Join a servo motor to the rear of a round reducer, on one axis. Stations run rearward from the reducer case's end.

**Reducer case:** 42 mm outside, 37.5 mm bore. A loose thrust plate inside has its rear face at −8.6 and must keep a little play. Three countersunk M3 × 8 screws come radially through the case at −4.6. Seen from the front, they lie 100, 220 and 340 degrees clockwise from one motor ear.

**Motor:** 45 mm body, front face at 13, with a 30 mm pilot 2.5 mm long. Its two ears lie 26.3 mm from the axis and are threaded M4, so the screws come from the front, beside the case.

**Inside:** a 17 mm pinion hub turns at 6,000 rpm.

Motor torque peaks at 1.9 N m, and the motor weighs about 1 kg. The joint is opened for service. Oil mist; 300 a year.

A 37.43 mm spigot, 8.4 mm long, centres the adapter in the case and ends 0.2 mm from the thrust plate. Three radial M3 threads in it are 6.6 mm deep. The 19 mm bore clears the hub by 1 mm and leaves a 9.2 mm wall, so the threads stay blind. At peak, the motor's torque puts only 1.9 / 0.0187 = 102 N across all three screws.

Behind the case comes a round neck, 45 mm across and 4 mm long. It gives the M4 heads their room in front of the ears, which are 9 mm thick with 4.5 mm holes. At the rear, a 30 mm recess 3 mm deep takes the 2.5 mm pilot, so the motor seats on its face.

Aluminium 6061 is ample for these loads and saves mass. It is milled from both sides, with the radial threads drilled in a jig.

The part in FreeCAD (millimetres):

```python
"""Motor adapter."""

import math
import FreeCAD as App
import Part
from FreeCAD import Vector


def polar(radius, *angles, about=(0, 0)):
    return [(about[0] + radius * math.cos(math.radians(a)), about[1] + radius * math.sin(math.radians(a))) for a in angles]


LEAD = 0.3  # lead-in at holes, seats and spigots
EDGE = 0.4  # broken outside edges
PITCH = {2: 0.4, 2.5: 0.45, 3: 0.5, 4: 0.7, 5: 0.8, 6: 1, 16: 1.5}
CLEAR = {2: 2.4, 2.5: 2.7, 3: 3.4, 4: 4.5, 5: 5.5}
MOTOR_CLOCK = 20
REDUCER_LENGTH, ADAPTER_LENGTH = 53, 13
OUTPUT_AT = (0, 0)
THRUST_PLATE = (10, 37, 1)
REDUCER_MOUTH = 37.5
RING_END = 43.4
RADIAL_SCREWS, RADIAL_SCREW_BACK = (80, 200, 320), 4.6  # M3 countersunk: angles, distance from the case's end
ADAPTER_SPIGOT = REDUCER_LENGTH - RING_END - THRUST_PLATE[2] - 0.2
ADAPTER_SPIGOT_D, ADAPTER_NECK, ADAPTER_BORE, ADAPTER_THREAD = REDUCER_MOUTH - 0.07, 4, 19, 6.6
MOTOR_SIZE = 45
EAR_SCREWS = [(26.3, 0), (-26.3, 0)]
EAR_RADIUS = 3.8
MOTOR_PILOT = (30, 2.5)  # the 30 mm pilot of a 40 mm servo frame
OVERCUT = 1  # how far the cutters stand out of a hole's mouth


def from_front(z, places):
    return [(Vector(x, y, z), Vector(0, 0, 1)) for x, y in places]


def from_rear(z, places):
    return [(Vector(x, y, z), Vector(0, 0, -1)) for x, y in places]


def from_outside(radius, z, *angles):
    return [(Vector(x, y, z), Vector(-x, -y, 0).normalize()) for x, y in polar(radius, *angles)]


def hole(part, mouths, d, depth, lead=LEAD):
    """Holes with a lead-in; each mouth is a point and a direction into the metal."""
    for point, direction in mouths:
        part = part.cut(Part.makeCylinder(d / 2, depth + OVERCUT, point - direction * OVERCUT, direction))
        if lead:
            part = part.cut(Part.makeCone(d / 2 + lead, d / 2, lead, point, direction))
    return part


def tapped(part, mouths, d, depth, lead=0, core=None):
    """A blind thread; its core hole is two pitches deeper, unless told otherwise."""
    part = hole(part, mouths, d, depth, lead)
    return hole(part, mouths, d - PITCH[d], depth + (core or 2 * PITCH[d]), 0)


def break_edges(part, z):
    """Chamfers the outline of the face at z."""
    return part.makeChamfer(EDGE, [e for e in part.Edges if abs(e.CenterOfMass.z - z) < 0.01])


def eye_outline(z):
    """A circle with two square corners, rounded into ears."""
    radius = MOTOR_SIZE / 2
    touch = radius / math.sqrt(2)
    centre = 2 * touch - EAR_RADIUS * math.sqrt(2)
    y = EAR_RADIUS / math.sqrt(2)
    x = centre + y
    tip = centre + EAR_RADIUS

    def line(a, b):
        return Part.LineSegment(Vector(*a, z), Vector(*b, z)).toShape()

    def arc(a, b, c):
        return Part.Arc(Vector(*a, z), Vector(*b, z), Vector(*c, z)).toShape()

    return Part.Face(Part.Wire([
        line((touch, -touch), (x, -y)),
        arc((x, -y), (tip, 0), (x, y)),
        line((x, y), (touch, touch)),
        arc((touch, touch), (0, radius), (-touch, touch)),
        line((-touch, touch), (-x, y)),
        arc((-x, y), (-tip, 0), (-x, -y)),
        line((-x, -y), (-touch, -touch)),
        arc((-touch, -touch), (0, -radius), (touch, -touch)),
    ]))


ADAPTER_MOUTHS = from_outside(ADAPTER_SPIGOT_D / 2, -RADIAL_SCREW_BACK, *[a + MOTOR_CLOCK for a in RADIAL_SCREWS])

flange = eye_outline(ADAPTER_NECK).extrude(Vector(0, 0, ADAPTER_LENGTH - ADAPTER_NECK))
flange = break_edges(flange, ADAPTER_LENGTH)
neck = Part.makeCylinder(MOTOR_SIZE / 2, ADAPTER_NECK)
spigot = Part.makeCylinder(ADAPTER_SPIGOT_D / 2, ADAPTER_SPIGOT, Vector(0, 0, -ADAPTER_SPIGOT))
spigot = break_edges(spigot, -ADAPTER_SPIGOT)

adapter = flange.fuse(neck).fuse(spigot).removeSplitter()
adapter = hole(adapter, from_front(-ADAPTER_SPIGOT, [OUTPUT_AT]), ADAPTER_BORE, ADAPTER_SPIGOT + ADAPTER_LENGTH, 0)
adapter = hole(adapter, from_rear(ADAPTER_LENGTH, [OUTPUT_AT]), MOTOR_PILOT[0], MOTOR_PILOT[1] + 0.5)
adapter = hole(adapter, from_rear(ADAPTER_LENGTH, EAR_SCREWS), CLEAR[4], ADAPTER_LENGTH - ADAPTER_NECK, 0)
adapter = tapped(adapter, ADAPTER_MOUTHS, 3, ADAPTER_THREAD)

result = adapter
Part.show(result)
```
